- Carries one pole of a drone's battery current under its power board; a second one, turned over left to right, carries the other pole.
- Datum: board centre; the board is 150 × 66 mm.
- Own pole: 4.9 mm pins at (-64, 8.5), (64, 21.5), (64, -8.5), (-64, -21.5); 5.9 mm feed pins at (8, -16), (19, -16). The other pole's pins are the mirror image, x reversed.
- Keep 1.5 mm off the other pole.
- Keep clear: 4.2 mm standoffs at (±44, ±28), fuse leads at (2, 4), (32, 4), and connectors beyond y = 15 between x = ±52.
- Room under the board: 6.9 mm for both plates, two 0.5 mm films and a pad at least 2.5 mm thick.
- Current: 280 A to each side for seconds, 115 A steadily.
- 240 a year.

The current goes from the middle to both ends, so I want the widest sheet the board allows. It is copper, tinned so that the pins solder well, and laser-cut because it is flat.

The plate is 146 × 60 mm overall and 1.52 mm thick. Two plates and two films make 4.04 mm, which leaves 2.9 mm for the pad. Its narrowest place is near the feed pins, on a slanting line through a fuse hole and the slot for the other pole. Strips of 4.5, 9.6 and 9.3 mm are left there, about 23.4 mm in all, or 35.6 mm². That means 7.9 A/mm² for seconds and 3.2 A/mm² steadily.

Own pins have 5.3 and 6.3 mm holes, 0.4 mm over the pins. A laser holds about ±0.1 mm, so with 5 and 6 mm holes, only 0.1 mm over the pins, the plate might not go on over all six. Solder fills the gap. The other pole's have 8.5 mm holes and a slot 9.5 mm wide. The plate can sit 0.2 mm to one side on its own pins, and 8 mm holes and a 9 mm slot would then leave only 1.35 mm to the other pole. These leave 1.6 mm, with 0.1 mm to spare for the laser. Notches clear the standoffs, and the upper edge drops to y = 15 between the ends. The 13 mm fuse holes are cut on both halves, so the same plate clears the leads when turned over.

The part in OpenSCAD (millimetres):

```openscad
// Bus plate. Soldered on the plus pins under the board; turned over, on the minus pins.

$fn = 96;

SIDES = [-1, 1];
THIN_SHEET = 1.52;
MOTOR_SOCKETS = [[-64, 15], [64, 15], [64, -15], [-64, -15]];
POLE_GAP = 13;
TERMINAL_AT = [0, -16];
PUMP_FUSE = [17, 4];
FUSE_GAP = 30;
TERMINAL_PIN = 6;
TERMINAL_PINS = [8, 19];
SOCKET_PIN = 5;
BUS_T = THIN_SHEET;
BUS_PLAY = 0.3;  // the pins are 0.1 under their nominal size, so the plate's own holes are 0.4 over them
BUS_CLEAR = 1.75;  // keeps 1.5 off the other pole when the plate sits to one side

function unit(v) = v / norm(v);
function xy(c) = [c[0], c[1]];

// The arc that rounds a square corner c between its neighbours.
function corner_arc(before, c, after) =
    let (u = unit(xy(before) - xy(c)), v = unit(xy(after) - xy(c)), r = c[2], steps = $fn / 4)
    [for (i = [0:steps])
        let (angle = 90 * i / steps)
        xy(c) + r * (u + v - v * cos(angle) - u * sin(angle))];

// An outline of square corners [x, y, radius].
module outline(corners) {
    n = len(corners);
    polygon([for (i = [0:n - 1])
        each corner_arc(corners[(i + n - 1) % n], corners[i], corners[(i + 1) % n])]);
}

module holes(centres, d) {
    for (c = centres) translate(c) circle(d = d);
}

module slot(a, b, width) {
    hull() holes([a, b], width);
}

// A whole outline from its half at +x.
function both_sides(half) =
    concat(half, [for (i = [len(half) - 1:-1:0]) [-half[i][0], half[i][1], half[i][2]]]);

// The places of one pole's pins (1 is plus). The left sockets are turned round, so that plus lies beside the key in all four.
function socket_pins(pole) =
    [for (c = MOTOR_SOCKETS) c + [0, pole * sign(c[0]) * POLE_GAP / 2]];
function terminal_pins(pole) =
    [for (x = TERMINAL_PINS) TERMINAL_AT + [pole * x, 0]];

// Clear of the standoffs, the fuse's leads and the connectors.
module bus_layer() {
    a = 73;
    b = 30;
    difference() {
        outline(both_sides([
            [36, -b, 2], [36, -22, 3], [52, -22, 3], [52, -b, 2],
            [a, -b, 3], [a, b, 3], [52, b, 2], [52, 15, 4]
        ]));
        for (side = SIDES, end = SIDES)
            translate([side * (PUMP_FUSE[0] + end * FUSE_GAP / 2), PUMP_FUSE[1]])
                circle(d = 13);
    }
}

linear_extrude(BUS_T)
difference() {
    bus_layer();
    holes(socket_pins(1), SOCKET_PIN + BUS_PLAY);
    holes(terminal_pins(1), TERMINAL_PIN + BUS_PLAY);
    holes(socket_pins(-1), SOCKET_PIN + 2 * BUS_CLEAR);
    slot(terminal_pins(-1)[0], terminal_pins(-1)[1], TERMINAL_PIN + 2 * BUS_CLEAR);
}
```
